This panel closes the back of a vending machine's cabinet, 1,380 mm wide and standing from 80 to 1,780 mm above the floor, whose 1.5 mm shell has two right-hand corners cut at 30° over the last 140 mm and blended R320 and R115. From the floor at the left edge, seen from the front, M5 threads wait in the frame at x = 60, 535 and 1,358.5 and z = 250, 600, 1,290 and 1,610, each up to 3 mm out of place. A 114 mm exhaust duct ends at (950, 1,120), a C20 mains inlet at (440, 215) needs a 32 x 25 mm opening and M3 threads 42 mm apart, three rooms behind the panel need air, fingers must stay out, and 300 are made a year.

Twelve fixed threads in a welded frame won't match a laser-cut sheet, so the screw holes are 12 mm. An M5 screw can then float 3.5 mm any way under a 25 mm washer. The panel is flat 1.5 mm DC01, powder coated, and follows the shell's outline with a 3 mm gap.

Three fields of eighteen slots, 70 x 6 mm, air the rooms. Eleven 7 mm slots follow the duct's circle and leave about 6,400 of its 10,200 mm² open. A 12 mm test finger passes through neither kind. The inlet's opening has a 4.2 mm hole at each side for an M3 clinch nut, and a 4 mm hole nearby takes an earth stud, because the panel is loose metal beside the mains. The coat is masked round the stud, so that the earth lead's lug lies on bare steel.

At about 27 kg it takes two people to lift off. That is acceptable for a panel that daily work doesn't need.

CAD program (CadQuery, mm):

```python
"""Rear panel."""

import math
import cadquery as cq

SKIN = 1.52
CLINCH = {3: (4.2, 6.3, 1.5), 4: (5.4, 7.9, 2), 5: (6.4, 8.7, 2)}
WIDTH = 1380
DEPTH_OVER_ALL = 737
PROUD = 37  # trim that stands out from the cabinet's front face, where y = 0
DEPTH = DEPTH_OVER_ALL - PROUD
BELLY, ROOF = 80, 1780
DOOR_GAP = 3
SEAM = 535
SWEEP_R, SWEEP_ANGLE, SWEEP_RUN, KNEE_R = 320, 30, 140, 115  # the right corners, from the front
SWEEP_RISE = SWEEP_RUN * math.tan(math.radians(SWEEP_ANGLE))
VENTS, VENT_SLOT, VENT_PITCH = [(300, 400), (300, 1500), (950, 300)], (70, 6), (82, 16)  # in the rear panel
REAR_HOLE = 12
INLET_AT, INLET_CUT, INLET_PITCH = (440, 215), (32, 25), 42  # IEC 60320 C20
TUBE = 40
HALF = TUBE / 2
LEFT_X = 60
RIGHT_X = WIDTH - SKIN - HALF
POST_HOLES = (250, 600, 1290, 1610)
FAN_HOLE = 114
EXHAUST_AT = (950, 1120)
EXHAUST_SLOT = 7
EXHAUST_PITCH = 10
REAR_EARTH = (380, INLET_AT[1])
Z = cq.Vector(0, 0, 1)


def rear(x=0, z=0):
    """A workplane on the panel's rear face, seen from the front; a positive extrusion comes toward the customer."""
    return cq.Workplane("XZ", origin=(x, DEPTH, z))


def about(middle, size):
    return middle - size / 2, middle + size / 2


def shell_corners(left):
    knee = WIDTH - SWEEP_RUN
    return [(left, BELLY), (knee, BELLY), (WIDTH, BELLY + SWEEP_RISE), (WIDTH, ROOF - SWEEP_RISE), (knee, ROOF), (left, ROOF)]


SHELL_RADII = (SWEEP_R, KNEE_R, KNEE_R, SWEEP_R)


def elevation(inset, left):
    """The cabinet's outline from the front, moved inward, from x = left."""
    points = [cq.Vector(*c) for c in shell_corners(left)]
    ways = [(b - a).normalized() for a, b in zip(points, points[1:])]
    outline = rear().moveTo(left, BELLY + inset)
    for corner, r, before, after in zip(points[1:], SHELL_RADII, ways, ways[1:]):
        reach = r * math.tan(before.getAngle(after) / 2)
        start = corner - before * reach + Z.cross(before) * inset
        end = corner + after * reach + Z.cross(after) * inset
        outline = outline.lineTo(start.x, start.y).tangentArcPoint((end.x, end.y), relative=False)
    return outline.lineTo(left, ROOF - inset).close()


REAR_SCREWS = [(x, z) for x in (LEFT_X, SEAM, RIGHT_X) for z in POST_HOLES]
INLET_SCREWS = [(x, INLET_AT[1]) for x in about(INLET_AT[0], INLET_PITCH)]

part = elevation(SKIN + DOOR_GAP, SKIN + DOOR_GAP).extrude(SKIN)

for vent in VENTS:
    part = part.cut(rear(*vent).rarray(*VENT_PITCH, 3, 6).slot2D(*VENT_SLOT).extrude(SKIN))

for up in range(-5 * EXHAUST_PITCH, 6 * EXHAUST_PITCH, EXHAUST_PITCH):
    length = round(math.sqrt(FAN_HOLE ** 2 - 4 * up ** 2)) - 8
    part = part.cut(rear(EXHAUST_AT[0], EXHAUST_AT[1] + up).slot2D(length, EXHAUST_SLOT).extrude(SKIN))

part = part.cut(rear(*INLET_AT).rect(*INLET_CUT).extrude(SKIN).edges("|Y").fillet(2))

for d, at in ((REAR_HOLE, REAR_SCREWS), (CLINCH[3][0], INLET_SCREWS), (4, [REAR_EARTH])):
    part = part.cut(rear().pushPoints(at).circle(d / 2).extrude(SKIN))

result = part
```
